Ten signal contacts have to come out through the plastic cover of a motor's encoder, to a cable plug that will be made to suit. The plug must go in one way, lock by hand without a tool, and keep oil splashes out of the encoder. The seat is flat, with a 12 mm round port at its centre and M3 threads 6.7 mm along the motor and 14.5 mm across from it, four in all. Contacts are 1 mm thick with 1.5 mm collars from 0.8 to 1.3 mm above the seat; their tips reach 7 mm and their tails 3.6 mm below it. They stand in a pattern 7.2 mm across the motor and 4.4 mm along it, at least 2.4 mm apart. Another receptacle ends 11.5 mm ahead of the centre. Plan for 30,000 a year at 5 V.

A lock that works by hand suggests a bayonet, so the shroud is round: 15 mm outside, 11.4 mm inside, 8.3 mm high. Two V-shaped ramps in its outside lead the lugs of the plug's ring down, and they turn into two slots 1.4 mm high just above the foot. At the slots 1 mm of wall remains. The slots are undercut, and two side cores in the mould form them. A key inside the bore fixes the plug's angle before the ring can turn.

Glass-filled PBT is moulded round the ten contacts, whose collars lie within the 2 mm foot. That holds them and closes the leak path along each pin. Below the foot an 11.8 mm skirt centres the shell in its port, and a groove round it takes a 1.5 mm O-ring.

The foot is 20 x 36 mm, which carries the four M3 screws well outside the shroud, so the plug's ring can turn past their heads.

The model, in CadQuery:

```python
"""Encoder receptacle."""

import cadquery as cq

DRAFT = 1
LEAD_IN = 0.3
CLEAR = {2: 2.4, 2.5: 2.9, 3: 3.4}
CAP_DRAFT = 0.7
SKIRT_L = 2.1
SKIRT_WALL = 1
PORT_PLAY = 0.2
SIGNAL_PORT_D = 12
SIGNAL_FOOT = (20, 36, 2)
SIGNAL_TOP = 8.3
SIGNAL_D = 15
SIGNAL_SCREWS = [(i * 6.7, j * 14.5) for i in (-1, 1) for j in (-1, 1)]
GUIDE_ANGLE, GUIDE_DEPTH, SIGNAL_BORE = 15, 0.8, 11.4
BAYONET_X, BAYONET_H = (-4.6, 2), 1.4  # the lugs of the encoder plug's locking ring turn into these slots, under the ramps
SIGNAL_PINS = [(0, -3.6), (-2.2, -2.4), (2.2, -2.4), (0, -1.2), (0, 1.2), (2.2, 2.4), (-2.2, 2.4), (0, 3.6), (-2.2, 0), (2.2, 0)]
SIGNAL_CONTACT = (1, 1.5, 4.4, 6.2)
COLLAR_Z, COLLAR_T = 0.8, 0.5  # moulded into the floor
SIGNAL_CORD = 1.5


def section(outline):
    """The half section of a turned outline."""
    return cq.Workplane("XZ").polyline([(d / 2, z) for d, z in outline]).close()


def bore(outline):
    """The half section of the room inside a turned outline."""
    return section([(0, outline[0][1]), *outline, (0, outline[-1][1])])


def groove_depth(cord):
    return 0.76 * cord


def contacts(pins, sizes):
    """The contacts of one receptacle, as they stand in its mould."""
    contact = bore(contact_outline(*sizes)).revolve().val()
    return (
        cq.Workplane("XY", origin=(0, 0, COLLAR_Z))
        .pushPoints(pins)
        .eachpoint(lambda loc: contact.moved(loc))
    )


def port_details(port, pins, contact, cord):
    """The skirt that centres a shell in a round port, and the cuts: O-ring groove and the contacts' rooms."""
    d, inner, outer, depth = port - PORT_PLAY, port + 0.8, port + 0.8 + 2.8 * cord, groove_depth(cord)
    skirt = section([(d, 0), (d - 0.1, LEAD_IN - SKIRT_L), (d - 0.5, -SKIRT_L), (d - 2 * SKIRT_WALL + 0.1, -SKIRT_L), (d - 2 * SKIRT_WALL, 0)]).revolve()
    cuts = (
        section([(inner, 0), (outer, 0), (outer - 0.1, depth), (inner + 0.1, depth)])
        .revolve()
        .union(contacts(pins, contact))
    )
    return skirt, cuts


def bayonet_slot():
    """The slot on the near side of the encoder receptacle, out to beyond its foot; the far one is the same, turned round."""
    plane = cq.Workplane("XY", origin=(0, 0, SIGNAL_FOOT[2]))
    return (
        plane.moveTo(sum(BAYONET_X) / 2, -SIGNAL_FOOT[1] / 2)
        .rect(BAYONET_X[1] - BAYONET_X[0], SIGNAL_FOOT[1])
        .extrude(BAYONET_H)
        .cut(cq.Workplane("XY", origin=(0, 0, SIGNAL_FOOT[2])).circle(SIGNAL_D / 2 - GUIDE_DEPTH).extrude(BAYONET_H))
    )


def contact_outline(pin, collar, tail, tip):
    """A pin with a collar, whose underside is at z = 0."""
    return [(pin - 0.3, -tail), (pin, 0.3 - tail), (pin, 0), (collar, 0), (collar, COLLAR_T), (pin, COLLAR_T), (pin, tip - 0.4), (pin - 0.5, tip)]


length, width, high = SIGNAL_FOOT
skirt, cuts = port_details(SIGNAL_PORT_D, SIGNAL_PINS, SIGNAL_CONTACT, SIGNAL_CORD)
inner, slot = SIGNAL_BORE, bayonet_slot()

# two V-shaped ramps that lead the plug's lugs down to the bayonet slots
guides = (
    cq.Workplane("XZ")
    .polyline([(-1.2, high), (1.2, high), (4.4, SIGNAL_TOP), (-4.4, SIGNAL_TOP)])
    .close()
    .extrude(SIGNAL_D, both=True)
    .rotate((0, 0, 0), (0, 0, 1), GUIDE_ANGLE)
    .cut(bore([(SIGNAL_D - 2 * GUIDE_DEPTH, high), (SIGNAL_D - 2 * GUIDE_DEPTH - 0.15, SIGNAL_TOP)]).revolve())
)

ring = (
    section([(inner - 0.15, high), (SIGNAL_D, high), (SIGNAL_D - 0.15, SIGNAL_TOP), (inner, SIGNAL_TOP)])
    .revolve()
    .cut(guides)
    .cut(slot)
    .cut(slot.rotate((0, 0, 0), (0, 0, 1), 180))
)

foot = (
    cq.Workplane("XY")
    .placeSketch(cq.Sketch().rect(length, width).vertices().fillet(2))
    .extrude(high, taper=DRAFT)
)

key = (
    cq.Workplane("XY", origin=(inner / 2, 0, high))
    .rect(2, 1.4)
    .extrude(SIGNAL_TOP - high - 0.5, taper=CAP_DRAFT)
)

screws = cq.Workplane("XY").pushPoints(SIGNAL_SCREWS).circle(CLEAR[3] / 2).extrude(high)

result = ring.union(foot).union(key).union(skirt).cut(cuts).cut(screws)
```
